Where a furnace fan's shaft, 34.85 mm across and turning at 1400 rpm, runs down through the lid's insulating plug, it needs a passage that keeps hot gas from the cooled bearing housing above. Measured up from the underside of the plug's floor, that floor is 6 mm thick, a second 6 mm floor ends at 112 mm, and the housing begins at 115 mm; both floors have 42 mm holes, and fibre with a 43 mm hole lies between them. Ammonia at 580 °C and up to 100 mbar stands below and in the passage, and mustn't reach the fibre, which breathes to the room; 30 a year are needed.

Gas will always stand round the shaft, so the aim is to leave it little room to circulate, and to shut it off from the fibre. A length of 316 tube, 42 mm outside and 38 mm inside, does both, and only has to be sawn to length.

The bore leaves 1.6 mm round the shaft. That is narrow enough to hinder hot gas from rising to the housing, yet leaves a margin for weld distortion and a shaft that runs slightly out of true.

At 112 mm long, the tube ends flush with the outer faces of both floors. A weld can run round each end, and 3 mm stays free below the housing.

The 2 mm wall sees almost no stress from the gas: 0.01 x 19 / 2 = 0.1 MPa. Being thin, it also carries little heat upward, about 20 x 0.00025 x 500 / 0.112 = 22 W for a difference of 500 K.

The model, in OpenSCAD:

```openscad
// Shaft tube.

$fn = 96;

FIBRE_T = 25;
LID_Z = 1801;
PLUG_Z = 1595;
PLUG_FLOOR_T = 6;
PACKING_LAYERS = 4;
SLEEVE_Z = LID_Z - PACKING_LAYERS * FIBRE_T;
SHAFT_TUBE_D = 42;
SHAFT_TUBE_BORE = 38;  // its narrow gap keeps the hot gas from the fan housing
eps = 0.01;

h = SLEEVE_Z + PLUG_FLOOR_T - PLUG_Z;

difference() {
    cylinder(d = SHAFT_TUBE_D, h = h);
    translate([0, 0, -eps])
        cylinder(d = SHAFT_TUBE_BORE, h = h + 2 * eps);
}
```
